On the ground a flat cover protects a rocket engine, and it has to sit centred over the nozzle though only four small hook-and-loop pads hold it. A piece fixed to the cover's inner face should do the centring: the nozzle's rim lies 13 mm behind that face, is 240 mm across inside, and narrows by about 1 mm in diameter for every 5 mm further in. The piece must not scratch the nozzle or grip it when the cover is pulled straight off by hand, and air has to pass it as the pressure changes in transport. One is needed a year.

Foam suits a part that touches a finished nozzle: it gives way before it marks anything. The disc is 240 mm across, the same as the nozzle's mouth, and 25 mm thick. Thirteen of those bridge the gap to the rim and 12 go inside, where the nozzle has narrowed by about 2.4 mm. The foam is squeezed by a little over 1 mm a side, which centres the cover and still lets go with a light pull.

Four half-round notches of 10 mm radius in its edge let air past. Together they open about 600 mm², and being at the edge they can't be closed by the cover behind. Disc and notches are one flat outline, so it is laser-cut from sheet in a single pass.

The part in build123d (millimetres):

```python
"""Nozzle plug."""

import math
from build123d import *

PITCH = {3: 0.5, 4: 0.7, 5: 0.8, 6: 1, 16: 2}
PANEL_T = 75
CLOSURE_D, CLOSURE_T, CLOSURE_VENT = 240, 25, 20


def ring(d, count, z=0, start=0):
    return [(d / 2 * math.cos(a), d / 2 * math.sin(a), z) for a in (math.radians(start + k * 360 / count) for k in range(count))]


def drill(*sets):
    for holes in sets:
        if holes.at:
            with Locations(*[Plane(at, z_dir=-Vector(holes.along)) for at in holes.at]):
                Hole(holes.d / 2, holes.depth)
                if holes.blind and holes.kind == "tapped":
                    Hole((holes.d - PITCH[holes.d]) / 2, holes.depth + 3 * PITCH[holes.d])


def profile(outside, inside=None):
    """The closed half section (radius, z) of a turned piece. Both lists give (diameter, z) or (diameter, z, chamfer) with z rising."""
    loop = [*outside, *(inside or [(0, outside[0][1]), (0, outside[-1][1])])[::-1]]
    points, out = [Vector(p[0] / 2, p[1]) for p in loop], []
    for k, p in enumerate(points):
        ends = [p + (q - p).normalized() * loop[k][2] for q in (points[k - 1], points[(k + 1) % len(points)])] if len(loop[k]) > 2 else [p]
        out += [(q.X, q.Y) for q in ends]
    return out


def flat(points, plane=Plane.XY):
    """A sketch of that polygon."""
    area = sum(a[0] * b[1] - a[1] * b[0] for a, b in zip(points, [*points[1:], points[0]]))
    with BuildSketch(plane) as sketch:
        Polygon(*(points if area > 0 else points[::-1]), align=None)
    return sketch.sketch


def turned(section, *holes):
    with BuildPart() as piece:
        revolve(flat(section, Plane.XZ), Axis.Z)
        drill(*holes)
    return piece.part


part = turned(profile([(CLOSURE_D, 0), (CLOSURE_D, CLOSURE_T)]))
places = ring(CLOSURE_D, 4)
d = CLOSURE_VENT

with BuildPart() as piece:
    add(part)
    with Locations(*places):
        Cylinder(d / 2, 4 * PANEL_T, mode=Mode.SUBTRACT)

result = piece.part
```
